- Core of a powered leg's upper shank: joins two side plates, stops the knee and passes the load to a load cell.
- Datum: knee axis; x to the heel, y across, z up.
- Plates at y ±25, with 4 mm dowels at (x, z) = (-20.5, -109.5), (41, -161), (-10, -47).
- The thigh drum, radius 41, turns above. Its lug lands 47.3 mm from the axis with 3.6 kN when straight; its top block lands at full bend. Rubber pads 28 x 4.5 x 3 soften both.
- Load cell: 38 mm across, centred at x 2, top at z -156, with a 12 mm spigot and six M5 on a 22 mm circle. Its wide base starts at z -178.
- Rear face x 52: M16 socket at y 10, z -126; M15 at y -10, z -143.
- M4 screws hold the plates: two pass right through at (x, z) = (-20.5, -118), (33, -163.5); one enters each side at (0, -49), and one the +y side at (-20, -163.5).
- Front face x -25: inertial unit on two M2.5 at (y, z) = (-7.5, -67), (7.5, -91); its lead and plug need an 8 mm hole at y 0, z -90.
- Sloped back, from (x, z) = (32, -66) to (52, -103): two braking resistors lie inside it, 14 and 30 mm down, each on two countersunk M3 at y ±14.
- The ankle's two leads come up through the floor at (x, y) = (41.5, 4), in a rubber bush for a 22 x 10 slot.
- A 30 mm motor crosses the hollow at x 0, z -77.4. Below it two servo drives, one above the other, reach in from the +y side: their cases to y 22.5 and down to z -157.8, their terminals to y 17 and down to z -146.3. Leads run to a controller board in the -y plate.
- Stumble: 4.1 kN, 49 mm off centre.
- Dry laboratory; five yearly.

Two stops, a load cell and two plates all need true positions on one body, so I mill it in one piece from 7075-T6. It is a ring 50 mm wide, open at both sides, which lets cutters reach the inside. Front and back walls are 3 mm.

The floor rises into a tower round the load cell. A 40 mm bore leaves 1 mm round the cell and takes it 12 mm up into the frame, which shortens the leg. The tower's 8 mm roof holds the M5 threads.

The roof clears the drum by 2 mm and rises where the drum's top block lands. Pad pockets are 2.4 mm deep, so a 3 mm pad stands 0.6 mm proud and metal takes over once it is squeezed. They are 2 mm longer and wider than the pads, to let the rubber bulge. One dowel each side sits in the roof, close to where the stops land.

The model, in CadQuery:

```python
"""Knee frame."""

import math
import cadquery as cq

KNEE = (-2, 412)
PRESS = 0.02
LEAD_IN = 0.5
PITCH = {2: 0.4, 2.5: 0.45, 3: 0.5, 4: 0.7, 5: 0.8, 6: 1, 8: 1.25}
CLEAR = {2: 2.4, 2.5: 2.9, 3: 3.4, 4: 4.5, 5: 5.5, 6: 6.6, 8: 9}
SUNK = 2.24  # ISO 10642 head across, in diameters
POINT = 140  # drill point
PAD_W = 4.5
PAD_SEAT = 2.4
PAD_ROOM = 2
KNEE_PAD_L = 28
DRUM_R = 41
FRAME_HALF = 25
HOUSING_REAR = 52
WITHERS = (32, -66)
SHOULDER = (HOUSING_REAR, -103)
HAUNCH = (HOUSING_REAR, -157)
FRAME_FRONT, FRAME_WALL, FRAME_FLOOR, FLOOR_T, ROOF_R = -25, 3, -168, 9, 43
ROOF_SCREW, FLOOR_SCREW = (0, -49), (-20, -163.5)
ROOF_DOWEL = (-10, -47)
LONG_SCREWS, DOWELS = [(-20.5, -118), (33, -163.5)], [(-20.5, -109.5), (41, -161), ROOF_DOWEL]
EXTENSION_ANGLE, FLEXION_ANGLE = -151, 195.3  # faces that carry the pads
EXTENSION_PAD, FLEXION_PAD = (47.3, 2), 31  # radius and y of one pad, and the other's place along the roof
LAND_R, LAND_RAMP, LAND_END, EAVE = DRUM_R + 0.7, (19, 25), 36.5, 41  # the roof is raised where the drum's top block lands, and drops to clear the flange of the pyramid adapter bolted on that block
CELL_ROOF, CELL_ROOM, TOWER_T, TOWER_HALF, TOWER_REAR = -156, 40, 8, 22, 26  # the load cell reaches up into a tower on the floor
POWER_SOCKET, SIGNAL_SOCKET = (10, -126, 16), (-10, -143, 15)  # y, z, thread
LEAD_SLOT = (41.5, 4)
LEAD_W = 10
LEAD_L = 22
LEAD_FLOOR = -156
IMU_Z = -79
IMU_SCREWS = [(7.5, 12), (-7.5, -12)]
RESISTOR_SPAN = 28
RESISTOR_SPOTS = (14, 30)
CELL_PILOT = 12
CELL_PCD = 22
CELL_SCREWS = 6
OUT = (0, -1, 0)
IN = (0, 1, 0)
DOWN = (0, 0, -1)
BACK = (1, 0, 0)
FORE = (-1, 0, 0)


def polar(r, angle):
    """A point of the side view, at an angle from straight up toward the heel."""
    return r * math.sin(math.radians(angle)), r * math.cos(math.radians(angle))


def ring(pcd, count, start=0):
    return [polar(pcd / 2, start + k * 360 / count) for k in range(count)]


def side(y):
    """The sketch plane of the side view, at y."""
    return cq.Workplane("XZ", origin=(0, y, 0))


def across(y, spots):
    return [(x, y, z) for x, z in spots]


def level(z, spots):
    return [(x, y, z) for x, y in spots]


def facing(way, points):
    """Places whose z points out of a face."""
    return [cq.Location(cq.Plane(origin=p, normal=way)) for p in points]


def turn(angle):
    """A turn about the knee's axis."""
    return cq.Location((0, 0, 0), (0, 1, 0), angle)


def outline(sketch, *corners):
    """A polygon whose corners are (x, y), or (x, y, radius) if they are rounded."""
    points, runs = [cq.Vector(*c[:2]) for c in corners], []
    for k, corner in enumerate(corners):
        p = points[k]
        a, b = (points[k - 1] - p).normalized(), (points[(k + 1) % len(points)] - p).normalized()
        half, r = a.getAngle(b) / 2, corner[2] if len(corner) > 2 else 0
        runs.append([p + a * (r / math.tan(half)), p + (a + b).normalized() * (r * (1 / math.sin(half) - 1)), p + b * (r / math.tan(half))] if r else [p])
    last = runs[0][-1]
    sketch = sketch.moveTo(last.x, last.y)
    for run in runs[1:] + runs[:1]:
        if (run[0] - last).Length > 1e-6:
            sketch = sketch.lineTo(run[0].x, run[0].y)
        if len(run) > 1:
            sketch = sketch.threePointArc(run[1], run[2])
        last = run[-1]
    return sketch.close()


def revolved(*profile):
    """A solid of revolution about z, from (radius, z) corners."""
    return cq.Workplane("XZ").polyline(profile).close().revolve(360, (0, 0, 0), (0, 1, 0)).val()


def drill_tip(d, depth):
    return [(d / 2, -depth), (0, -depth - d / 2 / math.tan(math.radians(POINT / 2)))]


def seat(d, depth, lead_in=LEAD_IN):
    """A bore with a lead-in."""
    return revolved((0, 0), (d / 2 + lead_in, 0), (d / 2, -lead_in), (d / 2, -depth), (0, -depth))


def dowel_hole(d, depth):
    return revolved((0, 0), (d / 2 + 0.3, 0), (d / 2, -0.3), *drill_tip(d, depth))


def tapped(size, engaged):
    """A blind thread for a screw that goes in so far: the tap passes the screw's tip, and the drill the tap's."""
    pitch = PITCH[size]
    thread = engaged + 1.6 * pitch
    return revolved((0, 0), (size / 2, 0), (size / 2, -thread), ((size - pitch) / 2, -thread), *drill_tip(size - pitch, thread + 1.7 * pitch))


def pad_pocket(length):
    return cq.Workplane("XY").slot2D(length + PAD_ROOM, PAD_W + PAD_ROOM, 90).extrude(-PAD_SEAT).val()


def cut_at(body, places, tool):
    """Cut the same tool at every place."""
    return body.pushPoints(places).cutEach(lambda place: tool.moved(place))


CELL_SPOTS = ring(CELL_PCD, CELL_SCREWS, 90)
FLOOR_SPOTS = [(x - KNEE[0], y) for x, y in CELL_SPOTS]
BACK_RUN = cq.Vector(SHOULDER[0] - WITHERS[0], 0, SHOULDER[1] - WITHERS[1])
BACK_PLANE = cq.Plane(origin=(WITHERS[0], 0, WITHERS[1]), xDir=BACK_RUN, normal=(-BACK_RUN.z, 0, BACK_RUN.x))  # the frame's sloped back
RESISTOR_HOLES = [cq.Location(BACK_PLANE) * cq.Location((along, sign * RESISTOR_SPAN / 2, 0)) for along in RESISTOR_SPOTS for sign in (-1, 1)]
PAD_PLACES = [
    turn(EXTENSION_ANGLE) * cq.Location((0, EXTENSION_PAD[1], EXTENSION_PAD[0])) * turn(90),
    turn(FLEXION_ANGLE) * cq.Location((-FLEXION_PAD, 0, LAND_R)) * cq.Location((0, 0, 0), (1, 0, 0), 180),
]
IMU_SPOTS, IMU_LEAD = [(FRAME_FRONT, -a, IMU_Z + b) for a, b in IMU_SCREWS], (FRAME_FRONT, 0, IMU_Z - 11)


def roof(along, r, *radius):
    x, _, z = (turn(FLEXION_ANGLE) * cq.Location((-along, 0, r))).toTuple()[0]
    return x, z, *radius


front, rear, floor, tower = FRAME_FRONT + FRAME_WALL, HOUSING_REAR - FRAME_WALL, FRAME_FLOOR + FLOOR_T, CELL_ROOF + TOWER_T
mitre = FRAME_WALL * math.tan(math.atan2(BACK_RUN.x, -BACK_RUN.z) / 2)
hollow = math.radians(EXTENSION_ANGLE + 360 - FLEXION_ANGLE)  # the roof follows the drum from one pad's face to the other's

body = outline(
    side(0),
    (FRAME_FRONT, FRAME_FLOOR, 2), (HOUSING_REAR - HAUNCH[1] + FRAME_FLOOR, FRAME_FLOOR, 4), (*HAUNCH, 4), (*SHOULDER, 4), (*WITHERS, 40), roof(EAVE, ROOF_R),
    roof(LAND_END, LAND_R), roof(LAND_RAMP[1], LAND_R, 6), roof(LAND_RAMP[0], ROOF_R, 12), roof(-ROOF_R * math.tan(hollow / 2), ROOF_R, ROOF_R),
    polar(ROOF_R, EXTENSION_ANGLE), (FRAME_FRONT, FRAME_FRONT / math.tan(math.radians(EXTENSION_ANGLE))),
).extrude(FRAME_HALF, both=True)
room = outline(
    side(0),
    (front, -49, 4.5), (-6, -53.5, 6), (26.3, -55.5, 4.5), (WITHERS[0] - FRAME_WALL, WITHERS[1] - mitre, 40), (rear, SHOULDER[1] - mitre, 5), (rear, LEAD_FLOOR, 4.5),
    (TOWER_REAR, LEAD_FLOOR, 4.5), (TOWER_REAR, tower, 3), (front, tower, 4.5), (front, -126, 4.5), (-16, -122, 3), (-16, -106, 3), (front, -102, 4.5),
).extrude(FRAME_HALF, both=True)
frame = cq.Workplane(obj=body.cut(room).val())

for sign in (-1, 1):  # the lower drive and the board's leads pass beside the tower
    frame = frame.cut(
        outline(side(sign * TOWER_HALF), (front, tower + 10), (front, floor, 4.5), (34, floor, 4.5), (36, LEAD_FLOOR, 2), (40, LEAD_FLOOR), (40, tower + 10))
        .extrude(-sign * (FRAME_HALF - TOWER_HALF))
    )

frame = cut_at(frame, PAD_PLACES, pad_pocket(KNEE_PAD_L))
frame = frame.pushPoints(RESISTOR_HOLES).cskHole(CLEAR[3], SUNK * 3, 90, depth=FRAME_WALL + 1)
frame = frame.pushPoints(facing(IN, across(FRAME_HALF, LONG_SCREWS))).hole(CLEAR[4], 2 * FRAME_HALF)
frame = cut_at(frame, facing(IN, across(FRAME_HALF, [ROOF_SCREW, FLOOR_SCREW])) + facing(OUT, across(-FRAME_HALF, [ROOF_SCREW])), tapped(4, 8))
frame = cut_at(frame, facing(IN, across(FRAME_HALF, DOWELS)) + facing(OUT, across(-FRAME_HALF, DOWELS)), dowel_hole(4 - PRESS, 7))

# it stays 1 clear of the load cell's wall
frame = frame.pushPoints(facing(DOWN, [(-KNEE[0], 0, FRAME_FLOOR)])).hole(CELL_ROOM, CELL_ROOF - FRAME_FLOOR)
frame = frame.pushPoints(facing(DOWN, level(CELL_ROOF, FLOOR_SPOTS))).hole(5, TOWER_T)  # M5 through
frame = cut_at(frame, facing(DOWN, [(-KNEE[0], 0, CELL_ROOF)]), seat(CELL_PILOT, TOWER_T))
frame = frame.cut(
    cq.Workplane("XY", origin=(*LEAD_SLOT, FRAME_FLOOR)).slot2D(LEAD_L, LEAD_W, 90).extrude(LEAD_FLOOR - FRAME_FLOOR + 2)
)

for y, z, d in (POWER_SOCKET, SIGNAL_SOCKET):
    frame = frame.pushPoints(facing(BACK, [(HOUSING_REAR, y, z)])).hole(d + 0.2, FRAME_WALL + 4)
frame = frame.pushPoints(facing(FORE, IMU_SPOTS)).hole(2.5, FRAME_WALL)  # M2.5 through
frame = frame.pushPoints(facing(FORE, [IMU_LEAD])).hole(8, FRAME_WALL)  # for the inertial unit's lead and its plug

result = frame
```
